Sides and back of a 480 V breaker box that rides on an alternator. A door closes the front, separate plates close the ends.

Datum: lower left front corner, seen from the door; x right, y inward, z up. The back's outer face lies at y = 314. Room: x −30 to 570, z −50 to 1,050.

On the back:
- to the alternator: eight M6 at x = 19 and 516, z = 440, 600, 750, 905;
- copper bars, 40 × 10, pass through at x = 290, 360, 430 (z = 722 to 732) and x = 190 (z = 782 to 792), 20 mm from any steel;
- breaker: four M5 at x = 325 and 395, z = 485 and 655;
- insulators: M8 at x = 190, 290, 360, 430, z = 411;
- earth bar: M10 at x = 140 and 400, z = 60.

The door's latches hook behind the front edge at the left. The breaker needs venting high up, by openings under 12 mm. Complete box: 60 kg, 3 g shocks. 400 a year.

All loads hang on the back, and the front has to stay straight for a door. One sheet folded round both jobs avoids corner seams: 2 mm DC01, laser cut, with a back, two sides and a 20 mm return along each front edge. The returns stiffen the opening, and the left one is the latches' catch.

It is 535 wide, which puts the outer M6 rows 19 mm from the corners, close to the stiff folds. Height is 1,000 with the end plates. At 3 g the box pulls with 60 × 9.81 × 3 = 1.8 kN, an even share of about 220 N for each of eight M6. The box's middle, taken at z = 500, lies 174 mm below that of the bolts, though. With 238,700 mm² as the sum of the bolts' squared distances from their middle, a pull straight off the alternator adds 1,766 × 174 × 234 / 238,700 = 300 N to each of the lowest two. They take about 520 N each, and an M6 of class 8.8 bears over 10 kN.

All four bars share one opening, 340 × 157, with at least 30 mm to the nearest bar. Separate holes would leave steel between the phases for stray currents to heat.

Four slots of 30 × 8 high in the right side let breaker gas out, away from the door. The shell is powder coated after welding, with both faces of the back masked round the earth bar's two M10 holes: coated there, the shell would not be earthed.

The model, in build123d:

```python
"""Breaker box shell."""

import math
from collections import namedtuple
from build123d import *

X, Y, Z = Vector(1, 0, 0), Vector(0, 1, 0), Vector(0, 0, 1)
CUT = Mode.SUBTRACT


def grid(us, vs):
    return [(u, v) for u in us for v in vs]


SHEET_T = 2
SHAFT_Z = 715
HOUSING_X = 1436
ALTERNATOR = Pos(HOUSING_X, 0, SHAFT_Z)
LEAD_Y = range(-100, 101, 40)
LUG_PITCH = 40
BOX_X = (425, 960)
BOX_BOLTS = grid((BOX_X[0] + 19, BOX_X[1] - 19), (110, 270, 420, 575))
POLE_PITCH = 70
POST_H = 40
TALL_POST_H = 100
BREAKER_X = 600
BREAKER_Z = 240
BREAKER_PAD = 118
PHASE_X = {"U": BREAKER_X - POLE_PITCH, "V": BREAKER_X, "W": BREAKER_X + POLE_PITCH}
LINE_PAD_Z = BREAKER_Z + BREAKER_PAD
PAD_LAP = 15
NEUTRAL_X = 770
BOARD_Z = 340
BOARD_T = 12
BOARD_TOP = BOARD_Z + BOARD_T
LOAD_POST_Z = 81
PAD_END = -17
FAR_POST_Y = 350
Bar = namedtuple("Bar", "x z lugs posts foot")  # its middle and underside, y of its lugs and posts, z of its end in the breaker box
BARS = {phase: Bar(x, BOARD_TOP + POST_H, LEAD_Y[2 * k:2 * k + 2], (LEAD_Y[2 * k + 1] + LUG_PITCH, FAR_POST_Y), LINE_PAD_Z - PAD_LAP)
        for k, (phase, x) in enumerate(PHASE_X.items())}
BARS["N"] = Bar(NEUTRAL_X, BOARD_TOP + TALL_POST_H, LEAD_Y, (LEAD_Y[0] - LUG_PITCH, FAR_POST_Y), PAD_END)
LOAD_POSTS = [(bar.x, LOAD_POST_Z) for bar in BARS.values()]
BREAKER_FEET = grid((-POLE_PITCH / 2, POLE_PITCH / 2), (-85, 85))
BREAKER_SCREWS = [(BREAKER_X + u, BREAKER_Z + v) for u, v in BREAKER_FEET]
EARTH_Z = -270
EARTH_BOLTS = (560, 820)
Case = namedtuple("Case", "at w d h sill latches strap")  # strap: the height of the stud for the door's earth strap
BREAKER_BOX = Case(ALTERNATOR * Pos(BOX_X[1], 764, -330) * Rot(0, 0, 180), BOX_X[1] - BOX_X[0], 314, 1000, 0, (200, 800), 400)
RETURN_W = 20
AXES = {"X": X, "Y": Y, "Z": Z}


def spot(axis, u, v, along):
    """A point from its place along an axis and the two other coordinates, in the order x, y, z."""
    return Vector(*{"X": (along, u, v), "Y": (u, along, v), "Z": (u, v, along)}[axis])


def bent_line(points, radii, closed=False):
    """Straights through the points, with an arc of the given radius in each corner."""
    points, corners, edges = [Vector(p) for p in points], [], []
    for k, (p, r) in enumerate(zip(points, radii)):
        if r and (closed or 0 < k < len(points) - 1):
            a, b = (points[k - 1] - p).normalized(), (points[(k + 1) % len(points)] - p).normalized()
            half = math.acos(a.dot(b)) / 2
            corners.append((p + a * (r / math.tan(half)), p + (a + b).normalized() * (r / math.sin(half) - r), p + b * (r / math.tan(half))))
        else:
            corners.append((p,))
    for corner, following in zip(corners, corners[1:] + [corners[0] if closed else None]):
        if len(corner) == 3:
            edges.append(Edge.make_three_point_arc(*corner))
        if following and (following[0] - corner[-1]).length > 1e-6:
            edges.append(Edge.make_line(corner[-1], following[0]))
    return Wire(edges)


def sketch(axis, outline, along):
    """A face square to the axis; each corner is (u, v) or (u, v, radius)."""
    return Face(bent_line([spot(axis, *c[:2], along) for c in outline], [c[2] if len(c) > 2 else 0 for c in outline], True))


def oblong(u0, u1, v0, v1, r=0):
    return [(u0, v0, r), (u1, v0, r), (u1, v1, r), (u0, v1, r)]


def centred(u, v, w, h, r=0):
    return oblong(u - w / 2, u + w / 2, v - h / 2, v + h / 2, r)


def prisms(axis, outlines, start, end, mode=Mode.ADD):
    extrude([sketch(axis, o, min(start, end)) for o in outlines], abs(end - start), AXES[axis], mode=mode)


def prism(axis, outline, start, end, mode=Mode.ADD):
    prisms(axis, [outline], start, end, mode)


def rounds(axis, places, d, start, end, mode=Mode.ADD):
    """Round bosses of diameter d along an axis."""
    faces = [Face(Wire.make_circle(d / 2, Plane(spot(axis, *p, min(start, end)), z_dir=AXES[axis]))) for p in places]
    extrude(faces, abs(end - start), AXES[axis], mode=mode)


def holes(axis, places, d, start, end):
    rounds(axis, places, d, start, end, CUT)


def folded(axis, line, t, start, end, r=None):
    """Sheet bent along the axis: line runs on one face, the metal lies to its left, r is the inside radius."""
    r, points = r or t, [Vector(*p) for p in line]
    ways = [(b - a).normalized() for a, b in zip(points, points[1:])]
    face, back = [], []
    for p, a, b in zip(points, ways[:1] + ways, ways + ways[-1:]):
        turn = a.cross(b).Z
        q = p + Z.cross(a + b) * (t / (1 + a.dot(b)))
        face.append((p.X, p.Y, 0 if abs(turn) < 1e-9 else r + t * (turn > 0)))
        back.append((q.X, q.Y, 0 if abs(turn) < 1e-9 else r + t * (turn < 0)))
    prism(axis, face + back[::-1], start, end)


def at(frame, *point):
    """A point given in a frame, in the coordinates in which that frame is placed."""
    return (frame * Pos(*point)).position


def shell(case):
    """Both sides and the back, with a return flange at each front edge."""
    w, d = case.w, case.d
    folded("Z", [(w - RETURN_W, 0), (w, 0), (w, d), (0, d), (0, 0), (RETURN_W, 0)], SHEET_T, SHEET_T, case.h - SHEET_T)


def in_breaker_box(places):
    """(x, z) of the alternator's frame as (x, z) of the breaker box."""
    return [(p.X, p.Z) for p in (at(BREAKER_BOX.at.inverse() * ALTERNATOR, x, 0, z) for x, z in places)]


back = (BREAKER_BOX.d - SHEET_T, BREAKER_BOX.d)
with BuildPart() as case:
    shell(BREAKER_BOX)
    (x0, z0), (x1, z1) = in_breaker_box([(NEUTRAL_X + 50, BOARD_Z), (PHASE_X["U"] - 50, BARS["N"].z + 45)])
    prism("Y", oblong(x0, x1, z0, z1, 10), *back, CUT)
    holes("Y", in_breaker_box(BOX_BOLTS), 8, *back)
    holes("Y", in_breaker_box(BREAKER_SCREWS), 5.5, *back)
    holes("Y", in_breaker_box(LOAD_POSTS), 9, *back)
    holes("Y", in_breaker_box([(x, EARTH_Z) for x in EARTH_BOLTS]), 11, *back)
    prisms("X", [centred(y, z, 30, 8, 4) for y, z in grid((90, 220), (805, 875))], BREAKER_BOX.w - SHEET_T, BREAKER_BOX.w, CUT)

result = case.part
```
